- Seals the rim of a lift-out filter canister against a hinged lid, so that dirty water can't pass over the rim to the pump. It also closes the gap between canister and chamber at the front, against water drawn in past the lid's latch.
- Datum: top of the rim; y from its front face, x from the middle.
- Rim: 2.2 mm wall, 234 mm wide, 149.5 mm deep. The rear has a notch from x = ±38 mm to a point at y = 118.5 mm, rounded by 47 mm. A ledge 5 mm below the top stands out 4.1 mm, at the front and sides only. The canister is polypropylene.
- Pump outlet: a round tube that stands in the notch, about x = 0, y = 177.5 mm. Its flange, 44.7 mm in radius, passes 0.6 mm behind the rim as the canister is lifted out.
- Chamber walls: x = ±121.7 mm, and 4.1 mm ahead of the rim.
- Lid: a rib 1.6 mm wide follows the rim, 3.5 mm above it when shut. Cross ribs at y = 123.5 mm reach the chamber walls.
- Suction 0.05 bar; closed by hand; chlorine. 60,000 a year.

A hand must close the lid over about 760 mm of rim, so the seal has to be very soft. I use closed-cell foam, which doesn't soak up water, cured in a shut mould to its final shape. It stands 5 mm above the rim, and the lid's rib squeezes it by 1.5 mm, or 30 per cent. That leaves room for a warped lid.

A skirt holds it: this reaches 5 mm down to the ledge, and its opening is 0.4 mm small, so it is stretched over the rim. But at the rear the skirt stops at x = ±50 mm, because the pump's outlet leaves no room for it in the notch. There the foam only lies on the wall, and the stretch would pull it off backward, so that dirty water could pass. So between the skirt's ends I glue it to the top of the wall, with cyanoacrylate over a primer for polypropylene. This glue sets in seconds, so the skirt goes on first; then the foam is lifted in the notch, glued and pressed down. On top the foam covers the whole wall and 0.6 mm inside it.

The front part is wider. At x = ±121.6 mm it comes within 0.1 mm of the chamber walls, and it runs back to y = 127.5 mm, past the lid's cross ribs. These squeeze it out against the walls, so the latch side is closed off. Behind that it draws in to ±120.3 mm, and the canister lifts out more freely. The mould parts at the rim's height.

CAD program (FreeCAD, mm):

```python
"""Canister seal. Closed-cell foam, which the lid squeezes by 30 per cent. It is stretched over the rim; its front part wipes the walls of the chamber, here called the tub. The rim's top lies at z = 275, and its front face at y = -107.5."""

import math
import FreeCAD as App
import Part
from FreeCAD import Vector

WALL, DRAFT = 2.5, 0.7  # usual wall and draft of the mouldings
SIDES = (-1, 1)
FLOOR_Z = 16
FLOOR_T = 2.6
FLOOR_TOP = FLOOR_Z + FLOOR_T
TUB_X = 122
DECK_Z = 150.5
TUB_REAR = 128
TUB = [(-112, 310), (-110.8, 192, 8), (-96, 172, 8), (-94.5, FLOOR_TOP + WALL, 3), (-16.5, FLOOR_TOP + WALL, 4), (-15.5, 52, 20), (-4, 108, 20), (20, DECK_Z, 6), (TUB_REAR - 1.6, DECK_Z, 4), (TUB_REAR, 310)]
CANISTER_TOP = 275
CANISTER_WALL = 2.2
CANISTER_RIM = [(0, 11, 47), (38, 42, 5), (117, 42, 10), (117, -107.5, 4.5)]
SEAL_T = 5
BAFFLE_Y = 16


def box(u0, u1, v0, v1, r=0):
    (u0, u1), (v0, v1) = sorted((u0, u1)), sorted((v0, v1))
    return [(u0, v0, r), (u1, v0, r), (u1, v1, r), (u0, v1, r)]


def both(half):
    """A symmetric outline from its right half."""
    return [*half, *[(-p[0], *p[1:]) for p in reversed(half) if p[0]]]


def outline(corners, z, inset=0.0):
    """A closed wire at height z through corners (x, y) or (x, y, radius), moved inward by inset."""
    spots = [Vector(p[0], p[1], z) for p in corners]
    hand = math.copysign(1, sum(a.cross(b).z for a, b in zip(spots, spots[1:] + spots[:1])))
    turns = []
    for k, p in enumerate(spots):
        come = (p - spots[k - 1]).normalize()
        go = (spots[(k + 1) % len(spots)] - p).normalize()
        bend = math.atan2(come.cross(go).z, come.dot(go))
        tip = p + Vector(0, 0, hand).cross(come + go) * (inset / (1 + come.dot(go)))
        r = corners[k][2] if len(corners[k]) > 2 else 0
        r = max(r - inset * math.copysign(1, bend * hand), 0.3) if r else 0
        reach = r * math.tan(abs(bend) / 2)
        middle = tip + (go - come).normalize() * (r / math.cos(bend / 2) - r) if r else None
        turns.append((tip - come * reach, middle, tip + go * reach))
    edges = []
    for (start, middle, end), after in zip(turns, turns[1:] + turns[:1]):
        if middle is not None:
            edges.append(Part.Arc(start, middle, end).toShape())
        if (after[0] - end).Length > 1e-6:
            edges.append(Part.LineSegment(end, after[0]).toShape())
    return Part.Wire(edges)


def pad(corners, start, end, draft=DRAFT, inset=0.0):
    """An outline extruded from start, where its sizes hold, to end; its walls lean in by the draft."""
    lean = abs(end - start) * math.tan(math.radians(draft))
    return Part.makeLoft([outline(corners, start, inset), outline(corners, end, inset + lean)], True, True)


rim, top, wiper = both(CANISTER_RIM), CANISTER_TOP + SEAL_T, box(0.4 - TUB_X, TUB_X - 0.4, TUB[0][0] + 0.4, BAFFLE_Y + 4, 1)
skirts = [[(side * x, *rest) for x, *rest in [(50, 0), (120.3, 0), (120.3, 45.3, 13), (50, 45.3)]] for side in SIDES]  # between their rear ends the foam is glued to the top of the rim
pads = [pad(plan, CANISTER_TOP, end, draft=1) for plan in (wiper, *skirts) for end in (top, CANISTER_TOP - 5)]
pads.append(pad(rim, CANISTER_TOP, top, draft=1, inset=-0.5))
seal = pads[0].multiFuse(pads[1:]).removeSplitter()
seal = seal.cut(pad(rim, CANISTER_TOP, top, draft=-1, inset=CANISTER_WALL + 0.6))
seal = seal.cut(pad(rim, CANISTER_TOP, CANISTER_TOP - 5, draft=-1, inset=0.4))

result = seal.removeSplitter()
Part.show(result)
```
